Between a gripper's steel finger and the copper holder bolted to it, current must not pass. We need the separating plate, 160 a year.

Datum is the top of the finger's tab, which is 14 wide and 34 high. It has M5 threads on its centre line, 10 and 27 down. The screws get their own insulating sleeves in the copper. The holder's flat face covers the whole tab, from 2 down, and goes on well past it to the sides and below. A copper jaw comes back under the tab, its top 41 down. The gripper's body starts right above the datum, and there the finger's steel reaches 3 out past the tab's face.

The battery gives 12 V, but copper dust and acid film settle on everything. The copper can reach 150 °C. The jaw presses on a battery post with 220 N, about 70 mm below the screws' middle.

The plate has to insulate when hot and dirty, and stay flat under the clamping screws. A thermoplastic would creep and let them go slack. I use laminate in a grade for 155 °C, 3 mm thick, routed from sheet and drilled in a jig.

At 12 V the danger is a dirt bridge around the edge, so the plate stands out past the steel: 22 mm wide against 14, which gives 4 mm on each side, and 3.5 mm below. It ends 3.5 mm above the jaw's copper. Its top edge is 1.5 mm below the gripper's body and half a millimetre above the holder's edge. There the plate can't stand out: the finger's steel reaches over it and comes within 1.5 + 0.5 = 2 mm of the copper. That is enough for 12 V while the gap is clean, but it is the first place where dust can bridge, so as drawn the joint misses the need to insulate when dirty. The holder must change: a step milled along its upper inside edge, 2 mm down and 3 mm into the copper, leaves √(2² + 3²) = 3.6 mm to the steel, as much as below. Until then the gap has to be brushed out regularly, with the jaws off the battery.

The jaw's force bends the joint with 220 × 0.07 = 15 N m. This presses the plate's upper edge with about 700 N, some 10 MPa over a strip 5 mm high, which laminate takes easily. With the step in the holder the strip lies 2 mm lower and runs into the upper screw's hole in the copper; that makes some 750 N and 13 MPa, which is still easy. Two 5.5 mm holes, 17 apart, pass the M5 screws.

The part in CadQuery (millimetres):

```python
"""Jaw insulator. The origin is on the centre line of the tab's outer face, 98 above the tab's top; z points up and x toward the holder."""

import cadquery as cq

CLEARANCE = {4: 4.5, 5: 5.5, 6: 6.6, 8: 9, 10: 11}
TAB_SCREWS_Z = (-108, -125)
JAW_INSULATOR_T = 3
TAB_SCREWS = [(0, z) for z in TAB_SCREWS_Z]

insulator = (
    cq.Workplane("YZ")
    .center(0, sum(TAB_SCREWS_Z) / 2 - 1)
    .rect(22, 36)
    .extrude(JAW_INSULATOR_T)
    .edges("|X")
    .fillet(2)
    .faces(">X")
    .workplane(origin=(0, 0, 0))
    .pushPoints(TAB_SCREWS)
    .hole(CLEARANCE[5])
)

result = insulator
```
